- Lies between the hot lid of a steam chamber and the steel door plate that holds it shut; it passes on the load but little heat.
- Datum: lid axis.
- Lid's flat back: radius 126.5 to 135.5 mm, with a thin steel shim on it that ends at radius 134.
- Door plate: flat, 138 mm in radius, with 22 mm wide arms out to four screws and a wider tongue to a fifth. Opposite the tongue, a notch for the lock's hook, 24 mm wide, cuts in from the rim to x = 122 mm.
- M5 screws at (±132, 110), (±132, −124) and (−150, 0) mm. There the part also spaces thin steel liners off the plate.
- Load: 17 kN at 3 bar, spread round the ring.
- Lid at 134 °C in use.
- The lid is lifted off and shimmed at assembly, so this part must stay on the door by itself.
- One a machine, 3,000 a year.

Heat flows through whatever area carries the load, so the ring should be narrow and poor at conducting. I use GPO-3, a glass-polyester laminate; its life at 134 °C under load is to be tested. It is cut flat from 2.5 mm sheet and needs no tool.

The ring runs from radius 128 to 134 mm, inside the lid's flat back. Its area is π × (134² − 128²) = 4,940 mm². The plate's notch leaves 24 × 6 = 144 mm² of that unbacked, so 17 kN presses on the other 4,800 mm² with only 3.5 MPa. A full disc would only add material, since the lid's back is flat only there.

Five ears, 14 mm wide, reach out to the screws, each with a 5.5 mm hole. The tongue's screw alone holds the ring to the door when the lid is off, and the ears' thickness keeps the liners 2.5 mm from the plate. They are narrower than the plate's arms, so nothing shows at the edges.

The part in build123d (millimetres):

```python
"""Thermal break."""

from build123d import *

AXIS_Z = 246
TONGUE_X = -158
BREAK_T, BREAK_R = 2.5, (128, 134)
COVER_SCREWS = [(side * 132, z) for z in (356, 122) for side in (-1, 1)]  # these also pass through the door plate
CUT = Mode.SUBTRACT

screws = [(x, z - AXIS_Z) for x, z in COVER_SCREWS] + [(TONGUE_X + 8, 0)]
with BuildPart() as ring:
    with BuildSketch():
        Circle(BREAK_R[1])
        for x, y in screws:
            SlotCenterPoint((x / 2, y / 2), (x, y), 14)
        Circle(BREAK_R[0], mode=CUT)
        with Locations(*screws):
            Circle(2.75, mode=CUT)
    extrude(amount=BREAK_T)

result = ring.part
```
